Behind a drone's small tilting camera, this piece closes the housing and turns with it through 90°, past a fixed wall 9.4 mm aft of the tilt axis with a ledge at 8.9. Taking the axis and the housing's middle as datum, it meets the front part on the upright plane through the axis, 16.6 mm wide and 15 high; that part has pilots 4.5 deep for 1.4 × 5 screws, 5.7 mm right and 3 above the axis, and 5.7 left and 3 below (seen from behind), and a 3.6 shaft through the right flank. On the left it shares a 3.8 bearing that starts 8.45 out, a 0.6 camera lead along the axis and a 0.3 spring wire 3.45 above it. The camera's back lies 1.7 ahead of the axis, and 200,000 housings are built a year.

A piece that turns close to a fixed wall is best round about its axis. I make it half a barrel of 7.5 mm radius, so its gap to the wall, about 1.9 mm, stays the same at every angle. Walls are 1 mm, in ABS, moulded with a straight pull aft.

The screws come from behind. Their heads sink into counterbores and seat 1.2 mm from the seam, which leaves 3.8 mm of a 5 mm screw for the front part's pilots.

On the left is half of a hollow trunnion, 3.6 mm outside and 1.7 inside. The lead lies in it before the halves close, and the spring wire's hole is shared in the same way. On the right a half-round opening of 3.7 mm clears the shaft. Two slim posts end 0.15 mm behind the camera and back it up if its bond lets go.

The part in build123d (millimetres):

```python
"""Camera back."""

import math
from build123d import *

WALL, DRAFT = 1.0, 1.0
CLEAR = 1.6
CAM_W = 8.3
CAM_R = 7.5
CAM_CORNER = 3.2
MODULE_SEAT = 4.9
MODULE_T = 3.2
CAM_SCREWS, CAM_SCREW_SEAT = [(5.7, -3), (-5.7, 3)], 1.2
TRUNNION_D = 3.6
LEAD_BORE = 1.7
SPRING_R = 3.4
SPRING_BEND_R = 0.6
SPRING_HOLE = 0.6
ALONG_X, ALONG_Y = Plane.YZ, Plane.XZ  # sketch planes; ALONG_Y counts toward the nose
STANDING = (Align.CENTER, Align.CENTER, Align.MIN)


def tan(degrees):
    return math.tan(math.radians(degrees))


def outline(points, plane, r=0):
    with BuildSketch(plane) as sketch:
        Polygon(*points, align=None)
        if r:
            fillet(sketch.vertices(), r)
    return sketch.sketch.face()


def prism(points, start, end, plane=Plane.XY, draft=DRAFT, r=0):
    """An outline drawn from start to end along the plane's normal; it narrows by the draft, or widens if that is negative."""
    foot = Plane(plane.offset(start).origin, z_dir=plane.z_dir * math.copysign(1, end - start))
    with BuildPart() as p:
        extrude(outline(points, plane.offset(start), r), abs(end - start), dir=foot.z_dir)
    solid = p.part.solid()
    return solid.draft([f for f in solid.faces() if abs(f.normal_at().dot(foot.z_dir)) < 0.5], foot, draft) if draft else solid


def block(u, v, start, end, plane=Plane.XY, draft=DRAFT, r=0):
    (u0, u1), (v0, v1) = sorted(u), sorted(v)
    return prism([(u0, v0), (u1, v0), (u1, v1), (u0, v1)], start, end, plane, draft, r)


def peg(at, d, start, end, plane=Plane.XY, draft=DRAFT):
    """A round boss or core pin, d across at its start."""
    foot = Plane(plane.from_local_coords((*at, start)), z_dir=plane.z_dir * math.copysign(1, end - start))
    length = abs(end - start)
    with BuildPart(foot) as p:
        if draft:
            Cone(d / 2, d / 2 - length * tan(draft), length, align=STANDING)
        else:
            Cylinder(d / 2, length, align=STANDING)
    return p.part


def turned(points):
    """A profile of radii and heights, revolved about z."""
    with BuildPart() as p:
        revolve(outline(points, Plane.XZ), Axis.Z)
    return p.part


def span(half):
    return -half, half


def hollow_trunnion():
    """On the left, split on the seam, so that the camera's lead is laid in.."""
    return turned([(0, CAM_W - 0.7), (TRUNNION_D / 2, CAM_W - 0.7), (TRUNNION_D / 2, 9.9), (TRUNNION_D / 2 - 0.2, 10.1), (0, 10.1)]).rotate(Axis.Y, 90)


def seam_holes():
    """On the left, half in each half: for the camera's lead and for the spring's leg.."""
    return [peg((0, 0), LEAD_BORE, 6.5, 11, ALONG_X, draft=0), peg((0, math.hypot(SPRING_R, SPRING_BEND_R)), SPRING_HOLE, 6.5, CAM_W + 0.5, ALONG_X, draft=0)]


def barrel(inset=0.0):
    with BuildPart() as p:
        with BuildSketch() as profile:
            w, r = CAM_W - inset, CAM_R - inset
            Polygon((-w, 0), (w, 0), (w - 0.25, r), (0.25 - w, r), align=None)
            fillet(profile.vertices().group_by(Axis.Y)[-1], CAM_CORNER - inset)
        revolve(axis=Axis.X)
    return p.part


with BuildPart() as p:
    add(barrel())
    add(barrel(WALL), mode=Mode.SUBTRACT)
    add(hollow_trunnion())
    # Counterbored screw bosses
    add([peg(at, 4.6, 0, -CAM_R, ALONG_Y, draft=-0.5) & barrel(0.1) for at in CAM_SCREWS])
    add(block(span(20), span(9), 0, 9, ALONG_Y, draft=0), mode=Mode.SUBTRACT)
    add([peg(at, 2.85, -CAM_SCREW_SEAT, -CAM_R, ALONG_Y, draft=-0.5) for at in CAM_SCREWS], mode=Mode.SUBTRACT)
    add([peg(at, CLEAR, 0, -CAM_SCREW_SEAT, ALONG_Y, draft=0) for at in CAM_SCREWS], mode=Mode.SUBTRACT)
    add(seam_holes(), mode=Mode.SUBTRACT)
    add(peg((0, 0), TRUNNION_D + 0.1, WALL + 0.15 - CAM_W, -CAM_W - 0.5, ALONG_X, draft=0), mode=Mode.SUBTRACT)
    # Two posts back up the camera module, which is glued on its seat
    add([peg((x * 0.35, -z * 0.9), 1.3, MODULE_SEAT - MODULE_T - 0.15, 0.8 - CAM_R, ALONG_Y, draft=-0.5) for x, z in CAM_SCREWS])

result = p.part
```
